- Body of a palm-sized camera quadcopter; carries everything and stands on the table. 250 a year, no moulds.
- Datum: centre, table level; nose −y, z up.
- Four upright motors, 8.5 × 20 mm, at x, y = ±31.8, feet at z = 3. Leads leave below, ending in plugs 3.6 × 3.3 × 1.3. Motors must be replaceable.
- Controller 25 × 35 × 0.8: front edge y = −15.5, underside z = 9.8, 1 mm tape on top. Battery posts and a capacitor stand 1.2 above the board at x = −12 to −6.5, y = 15.2 to 18.5. Sockets underneath, y = −14 to 5.5, plugged by finger.
- Battery 25 × 42 × 4.3 with 0.5 pad on top: front y = −18.2, underside z = 1.55. Enters from the rear; a rubber band presses it up.
- Camera: two boards 19 × 14, front one 0.6 thick, rear one 0.8, 4.8 apart, front face centred at (0, −27.8, 9.4), looking 6° up. Its plug, 4.5 × 3.6 × 1.3, goes to the controller too.
- Micro-USB plug, 10.6 wide, from the rear.
- Motors reach 90 °C and lift 0.3 N each; 1 m falls.

The 90 °C cans rule out PETG, so the frame is ABS, printed flat on its underside in a heated chamber.

Each motor sits in a sleeve with a 1.45 mm wall, slit so that its 8.4 mm bore springs open on the 8.5 mm can. The bores are reamed, with an undercut at the foot for run-out. The slit runs on as a 1.8 mm channel, which passes the 1.3 mm plug on edge.

Controller and battery share a tunnel 25.8 mm wide. A 1 mm shelf parts them, and its 20.4 × 24.4 mm hatch admits a finger to the sockets and lets the print supports out. An 11.4 mm slot clears the USB plug. Behind the hatch a 1.2 mm floor ties the rear arms together under the battery.

Ribs between and behind the camera boards take knocks on the lens; beads of silicone keep the boards down. Two pegs with inward-leaning tips hold the band, which crosses below in a groove 2.4 mm high.

CAD program (FreeCAD, mm):

```python
"""Frame."""

import math
import FreeCAD as App
import Part
from FreeCAD import Vector

WHEELBASE = 90
ARM = WHEELBASE / 2 * math.cos(math.radians(45))
ROTORS = [("front left", 1, -1, -1, 51), ("front right", -1, -1, 1, 127), ("rear right", -1, 1, -1, 153), ("rear left", 1, 1, 1, 55)]
NOSE = [(0, -29.1), (13, -29.3), (20, -30.1), (25, -31.3), (30, -33)]
FLANK = [(33, -29), (25, -23.7), (20, -19), (16.3, -12.5), (14.8, -4), (16, 3.5), (19.5, 10.3), (24, 16.3), (29, 22.3), (34, 28)]
TAIL = [(0, 17), (10, 18.6), (20, 23.5), (25, 27.5), (29, 31.5)]
DOME_R, DOME_TOP, DOME_Y = 155, 13.6, -2
EDGE_R, BLEND_R, FOOT_CHAMFER = 1.5, 3, 0.5
DECK_HOLES = [(6.5, 4), (-2, 6), (-11.5, 8)]  # y, diameter
NOTCH_X, NOTCH_Y, NOTCH_L, NOTCH_R = -4.5, 14.9, 11, 1.2
SLEEVE_D, SLEEVE_H, SLEEVE_FUNNEL, SLEEVE_RIM_R = 11.3, 15.4, 0.7, 0.4
SLEEVE_BORE = 8.4  # the slit sleeve springs open by 0.1 on the 8.5 x 20 motor can, and still grips it hot
BORE_RELIEF_D, BORE_RELIEF_SHIFT = 7.4, 0.9  # eases the bore beside the slit, where the arm is stiff: a motor goes in and out with 55 N
UNDERCUT_D, UNDERCUT_H = 8.8, 2  # at the bore's foot: the reamer runs out here, and the can is free of the stiff wall at the ledge
FOOT_IN, FOOT_H, FOOT_SHIFT, FOOT_RUN_OUT = 1.5, 3, 1.4, 0.05  # the sleeves' round feet leave the bed at 45 degrees
SEAT_Z, SEAT_HOLE = 3, 6.5  # ledge under the motor, open for its leads
SEAM_X, SEAM_W, SEAM_DEPTH = 13.1, 0.4, 0.2  # a seam runs along the deck over each wall of the tunnel
CHANNEL_W = 1.8  # takes a motor's leads from above, and its flat plug on edge
CHANNEL_MOUTH_X, CHANNEL_MOUTH_Y = 13.2, {-1: -18.4, 1: 12.3}  # where the front and the rear channels meet the tunnel
CHANNEL_RUN_ON = {-1: 3, 1: -0.4}  # how far they run past that place
CHANNEL_FLOOR = 0.8  # its height at the sleeve
CHANNEL_SILL = {-1: 6.2, 1: 5.4}  # and at the tunnel; the rear plugs pass under the controller's parts
CHANNEL_RAMP = {-1: (4.5, 12), 1: (6.5, 20)}  # it climbs between these distances from the shaft
CHANNEL_GATE = 8  # under the deck each channel runs on through the shelf, so that its plug comes out in the hatch
BRIDGE_L, BRIDGE_TOP = 2.5, 11.2  # the last of each rear channel has a floor that ties the arm's halves
TUNNEL_W, TUNNEL_FRONT, TUNNEL_TOP, DECK_MIN = 25.8, -18.2, 11.6, 1  # room for controller and cell
SHELF_Z, SHELF_T = 6.2, 1  # parts controller from cell, which bears on it at the front, along both sides and at the rear
HATCH_W, HATCH_FRONT, HATCH_REAR, HATCH_R = 20.4, -16, 8.4, 3  # in the shelf: a finger reaches all five plugs from below
USB_SLOT_W = 11.4  # in the shelf: passes the micro-USB B socket, and the 10.6 x 8.5 overmould of its plug
TIE_T, TIE_R, MOUTH_FLARE = 1.2, 5, 1.2  # a floor behind the hatch ties the rear arms under the cell; the mouth flares to lead the cell in
STOP_W = 8.6  # the controller slides forward against this block
CRADLE_W, CRADLE_WALL, CRADLE_DEPTH = 19.6, 1.8, 8.3  # takes a camera board of up to 19.5 x 14
CRADLE_SLOT_END, CRADLE_SLOT_W, CRADLE_SLOT_L = -22.3, 1.6, 11
CRADLE_NOTCH_L, CRADLE_NOTCH_Z, CRADLE_EDGE_R = 3, 7, 0.6
RIB_SIDE, RIB_FLOOR, RIB_H, RIB_PLAY, RIB_LEAD_IN = 1, 1.6, 8, 0.15, 0.5  # a U-shaped rib stands between the camera's two boards
BACKSTOP_X, BACKSTOP_W = 6, 2.4  # two more ribs stand behind the transmitter and take a knock on the lens
WINDOW_W, WINDOW_H = 5.4, 2.6  # passes the camera's plug
PEG_W, PEG_T, PEG_X, PEG_Y, PEG_TOP, PEG_LEAN = 3.2, 2, 10.5, 0.6, 15, 0.6
CAMERA_AT, CAMERA_TILT = (0, -27.8, 9.4), 6
CAMERA_H = 14
CAMERA_T = 0.6
VTX_Y, VTX_T = 5.4, 0.8
BOARD_T = 0.8
BOARD_FRONT = -15.5
BOARD_PLAY = 0.1
TAPE_T = 1
BOARD_TOP = TUNNEL_TOP - TAPE_T
BOARD_FACE = BOARD_TOP - BOARD_T
BAND_GROOVE_Y, BAND_GROOVE_L, BAND_GROOVE_H, BAND_GROOVE_R = -1.4, 10.6, 2.4, 1.2  # lets the band bear on the cell, off the floor

X, Z = Vector(1, 0, 0), Vector(0, 0, 1)


def mirrored(half):
    """A symmetric row of points, from its left half."""
    return [(-x, y) for x, y in half[:0:-1]] + half


def deck_z(x, y):
    """Height of the domed deck."""
    return DOME_TOP - DOME_R + math.sqrt(DOME_R**2 - x**2 - (y - DOME_Y) ** 2)


def arm_place(side, end):
    """On a motor's axis at the floor, with x along its lead channel."""
    shaft = Vector(side * ARM, end * ARM, 0)
    along = Vector(side * CHANNEL_MOUTH_X, CHANNEL_MOUTH_Y[end], 0) - shaft
    return App.Placement(shaft, App.Rotation(Z, math.degrees(math.atan2(along.y, along.x))))


def channel_length(end):
    return math.hypot(ARM - CHANNEL_MOUTH_X, end * ARM - CHANNEL_MOUTH_Y[end])


def polygon(points):
    """A flat face with these corners."""
    return Part.Face(Part.makePolygon(points + points[:1]))


def spline(points):
    """A smooth edge through points on the floor."""
    curve = Part.BSplineCurve()
    curve.interpolate([Vector(x, y, 0) for x, y in points])
    return curve.toShape()


def block(width, length, height, y, z, x=0):
    """A box centred on x, that starts at y and z."""
    return Part.makeBox(width, length, height, Vector(x - width / 2, y, z))


def rounded(box, radius, axis=Z):
    """The box with its edges along the axis rounded."""
    return box.makeFillet(radius, [e for e in box.Edges if abs(e.tangentAt(e.FirstParameter).dot(axis)) > 0.9])


def dome(radius):
    """A ball under the deck, with its poles fore and aft."""
    ball = Part.makeSphere(radius)
    ball.Placement = App.Placement(DOME_CENTRE, App.Rotation(X, 90))
    return ball


def midpoint(edge):
    return edge.valueAt((edge.FirstParameter + edge.LastParameter) / 2)


DOME_CENTRE = Vector(0, DOME_Y, DOME_TOP - DOME_R)
ARMS = [arm_place(side, end) for _, side, end, _, _ in ROTORS]
CAMERA = App.Placement(Vector(*CAMERA_AT), App.Rotation(X, -CAMERA_TILT))


def tunnel_room():
    """The controller's bay above the shelf and the cell's below it; both open aft, and to the floor at the hatch."""
    mouth = TAIL[1][1]
    outline = mirrored([(0, TUNNEL_FRONT), (TUNNEL_W / 2, TUNNEL_FRONT), (TUNNEL_W / 2, mouth), (TUNNEL_W / 2 + 2 * MOUTH_FLARE, mouth + 4 * MOUTH_FLARE)])
    room = polygon([Vector(x, y, 0) for x, y in outline]).extrude(Vector(0, 0, SHELF_Z))
    room = room.fuse(block(TUNNEL_W, WHEELBASE / 2, TUNNEL_TOP, TUNNEL_FRONT, 0)).removeSplitter()
    room = room.common(dome(DOME_R - DECK_MIN))

    # Shelf, with the controller's stop on its front end
    shelf = block(WHEELBASE, WHEELBASE, SHELF_T, -WHEELBASE / 2, SHELF_Z)
    shelf = shelf.cut(rounded(block(HATCH_W, HATCH_REAR - HATCH_FRONT, SHELF_T, HATCH_FRONT, SHELF_Z), HATCH_R))
    shelf = shelf.cut(block(USB_SLOT_W, WHEELBASE, SHELF_T, 0, SHELF_Z))
    room = room.cut(shelf)
    room = room.cut(block(STOP_W, BOARD_FRONT - BOARD_PLAY - TUNNEL_FRONT, TUNNEL_TOP, TUNNEL_FRONT, SHELF_Z))

    # Floor round the hatch's corners and behind it
    tie = block(WHEELBASE, WHEELBASE, TIE_T, -WHEELBASE / 2, 0)
    tie = tie.cut(rounded(block(TUNNEL_W, HATCH_REAR - TUNNEL_FRONT, TIE_T, TUNNEL_FRONT, 0), TIE_R))
    return room.cut(tie)


def cradle_room():
    """The camera's pocket, in the camera's own axes; ribs part it into a seat for the front board, open ahead, and a groove for the rear one."""
    floor = -CAMERA_H / 2
    ribs = [block(CRADLE_W + 2 * RIB_LEAD_IN, VTX_Y - CAMERA_T - 2 * RIB_PLAY, RIB_H, CAMERA_T + RIB_PLAY, floor)]
    for side in (1, -1):
        ribs.append(block(BACKSTOP_W, CRADLE_DEPTH / 2, RIB_H, VTX_Y + VTX_T + RIB_PLAY, floor, side * BACKSTOP_X))
    room = block(CRADLE_W, 2 * CRADLE_DEPTH, CAMERA_H, -CRADLE_DEPTH, floor)
    gap = block(CRADLE_W - 2 * RIB_SIDE, VTX_Y, RIB_H, 0, floor + RIB_FLOOR)
    for rib in ribs:
        top = [e for e in rib.Edges if e.CenterOfMass.z > floor + RIB_H - 0.01 and e.BoundBox.XLength > e.BoundBox.YLength]
        room = room.cut(rib.makeChamfer(RIB_LEAD_IN, top).cut(gap))
    return room


tunnel, cradle = tunnel_room(), cradle_room()
seams = [block(SEAM_W, NOTCH_Y - TUNNEL_FRONT, DOME_TOP, TUNNEL_FRONT, 0, side * SEAM_X).cut(dome(DOME_R - SEAM_DEPTH)) for side in (1, -1)]

# Body and arms under one dome
edges = [spline(mirrored(NOSE)), spline(mirrored(TAIL))]
for side in (1, -1):
    nose, *flank, tail = [(side * x, y) for x, y in (NOSE[-1], *FLANK, TAIL[-1])]
    edges.append(Part.makeLine(Vector(*nose, 0), Vector(*flank[0], 0)))
    edges.append(spline(flank))
    edges.append(Part.makeLine(Vector(*flank[-1], 0), Vector(*tail, 0)))
frame = Part.Face(Part.Wire(Part.sortEdges(edges)[0])).extrude(Vector(0, 0, SLEEVE_H))
frame = frame.common(dome(DOME_R))
deck_edges = [e for f in frame.Faces if isinstance(f.Surface, Part.Sphere) for e in f.Edges if e.Length > SLEEVE_D]
frame = frame.makeFillet(EDGE_R, deck_edges)

# Motor sleeves, blended into the arms
half_turn = App.Placement(Vector(), App.Rotation(Z, 180))
sleeve = Part.makeCylinder(SLEEVE_D / 2, SLEEVE_H)
frame = frame.multiFuse([sleeve.transformed((arm * half_turn).toMatrix()) for arm in ARMS]).removeSplitter()


def at_arm_root(edge):
    middle = midpoint(edge)
    on_sleeve = abs(math.hypot(abs(middle.x) - ARM, abs(middle.y) - ARM) - SLEEVE_D / 2) < 0.01
    return on_sleeve and 0.1 < middle.z < DOME_TOP and math.hypot(middle.x, middle.y) < WHEELBASE / 2


frame = frame.makeFillet(BLEND_R, [e for e in frame.Edges if at_arm_root(e)])
frame = frame.makeFillet(SLEEVE_RIM_R, [e for e in frame.Edges if e.CenterOfMass.z > SLEEVE_H - 0.01])

# Slots between the cradle's walls and the arms
slot_x = CRADLE_W / 2 + CRADLE_WALL + CRADLE_SLOT_W / 2
for side in (1, -1):
    left, right = side * slot_x - CRADLE_SLOT_W / 2, side * slot_x + CRADLE_SLOT_W / 2
    front, rear = CRADLE_SLOT_END - CRADLE_SLOT_L, CRADLE_SLOT_END - CRADLE_SLOT_W / 2
    sides = Part.makePolygon([Vector(left, rear, 0), Vector(left, front, 0), Vector(right, front, 0), Vector(right, rear, 0)])
    bend = Part.Arc(Vector(right, rear, 0), Vector(side * slot_x, CRADLE_SLOT_END, 0), Vector(left, rear, 0)).toShape()
    frame = frame.cut(Part.Face(Part.Wire(sides.Edges + [bend])).extrude(Vector(0, 0, DOME_TOP)))
slot_sides = [f for f in frame.Faces if isinstance(f.Surface, Part.Plane) and abs(f.Surface.Axis.x) > 0.9999]
slot_edges = [e for f in slot_sides for e in f.Edges if midpoint(e).z > 0.1 and midpoint(e).y < CRADLE_SLOT_END - CRADLE_SLOT_W]
frame = frame.makeFillet(CRADLE_EDGE_R, slot_edges)
frame = frame.makeChamfer(FOOT_CHAMFER, min(frame.Faces, key=lambda f: f.CenterOfMass.z).Edges)

# Round feet on the sleeves' outer sides
rim = SLEEVE_D / 2 + FOOT_SHIFT + FOOT_RUN_OUT
bulge = math.tan((math.atan2(FOOT_H, FOOT_IN) - math.radians(45)) / 2) / 2
start, corner, top = Vector(FOOT_SHIFT, rim - FOOT_IN, 0), Vector(FOOT_SHIFT, rim, 0), Vector(FOOT_SHIFT, rim, FOOT_H)
middle = Vector(FOOT_SHIFT, rim - FOOT_IN / 2 + bulge * FOOT_H, FOOT_H / 2 - bulge * FOOT_IN)
profile = Part.Wire([Part.Arc(start, middle, top).toShape(), Part.makeLine(top, corner), Part.makeLine(corner, start)])
round_foot = Part.Face(profile).revolve(Vector(FOOT_SHIFT, 0, 0), Z, 180)
for arm in ARMS:
    frame = frame.cut(round_foot.transformed(arm.toMatrix()))

# Motor bores
funnel_h = SLEEVE_FUNNEL / math.tan(math.radians(60 / 2))
bore = Part.makeCylinder(SLEEVE_BORE / 2, SLEEVE_H - SEAT_Z, Vector(0, 0, SEAT_Z)).multiFuse([
    Part.makeCone(SLEEVE_BORE / 2, SLEEVE_BORE / 2 + SLEEVE_FUNNEL, funnel_h, Vector(0, 0, SLEEVE_H - funnel_h)),
    Part.makeCylinder(SEAT_HOLE / 2, SLEEVE_H + 1, Vector(0, 0, -1)),
    Part.makeCylinder(BORE_RELIEF_D / 2, SLEEVE_H - SEAT_Z, Vector(BORE_RELIEF_SHIFT, 0, SEAT_Z)),
    Part.makeCylinder(UNDERCUT_D / 2, UNDERCUT_H, Vector(0, 0, SEAT_Z)),
    Part.makeCone(UNDERCUT_D / 2, 0, UNDERCUT_D / 2, Vector(0, 0, SEAT_Z + UNDERCUT_H)),
]).removeSplitter()
for arm in ARMS:
    frame = frame.cut(bore.transformed(arm.toMatrix()))

# Lead channels, which also slit the sleeves; under them the arms are solid
for arm, (_, _, end, _, _) in zip(ARMS, ROTORS):
    low, high = CHANNEL_FLOOR, CHANNEL_SILL[end]
    length, gate = channel_length(end) + CHANNEL_RUN_ON[end], channel_length(end) + CHANNEL_GATE
    outline = [(0, low), (CHANNEL_RAMP[end][0], low), (CHANNEL_RAMP[end][1], high), (gate, high), (gate, BOARD_FACE)]
    if end > 0:
        outline += [(length - BRIDGE_L, BOARD_FACE), (length - BRIDGE_L, BRIDGE_TOP), (length, BRIDGE_TOP)]
    else:
        outline += [(length, BOARD_FACE)]
    outline += [(length, SLEEVE_H), (0, SLEEVE_H)]
    channel = polygon([Vector(x, -CHANNEL_W / 2, z) for x, z in outline]).extrude(Vector(0, CHANNEL_W, 0))
    frame = frame.cut(channel.transformed(arm.toMatrix()))

# Tunnel for controller and cell, and the seams and openings of the deck above it
for room in [tunnel, *seams]:
    frame = frame.cut(room)
for y, diameter in DECK_HOLES:
    frame = frame.cut(Part.makeCylinder(diameter / 2, DOME_TOP, Vector(0, y, BOARD_FACE)))
notch = Part.makeBox(TUNNEL_W / 2 + NOTCH_X, NOTCH_L, DOME_TOP, Vector(-TUNNEL_W / 2, NOTCH_Y, BOARD_FACE))
frame = frame.cut(rounded(notch, NOTCH_R))

# Camera cradle: a tilted seat between two walls, and a window into the tunnel
frame = frame.cut(cradle.transformed(CAMERA.toMatrix()))
frame = frame.cut(block(2 * slot_x, CRADLE_NOTCH_L, DOME_TOP, CRADLE_SLOT_END - CRADLE_NOTCH_L, CRADLE_NOTCH_Z))
frame = frame.cut(block(WINDOW_W, CRADLE_DEPTH, WINDOW_H, TUNNEL_FRONT - CRADLE_DEPTH / 2, SHELF_Z + SHELF_T))

# Pegs that lean inward, and the groove for the band
foot, neck = deck_z(PEG_X + PEG_T, PEG_Y) - PEG_LEAN, PEG_TOP - PEG_LEAN
outline = [(PEG_X + PEG_T, foot), (PEG_X + PEG_T, neck - PEG_LEAN), (PEG_X + PEG_LEAN, PEG_TOP), (PEG_X - PEG_LEAN, PEG_TOP), (PEG_X, neck), (PEG_X, foot)]
peg = polygon([Vector(x, PEG_Y - PEG_W / 2, z) for x, z in outline]).extrude(Vector(0, PEG_W, 0))
frame = frame.multiFuse([peg, peg.mirror(Vector(), X)]).removeSplitter()
groove = block(2 * ARM, BAND_GROOVE_L, 2 * BAND_GROOVE_H, BAND_GROOVE_Y - BAND_GROOVE_L / 2, -BAND_GROOVE_H)
frame = frame.cut(rounded(groove, BAND_GROOVE_R, X))

result = frame
Part.show(result)
```
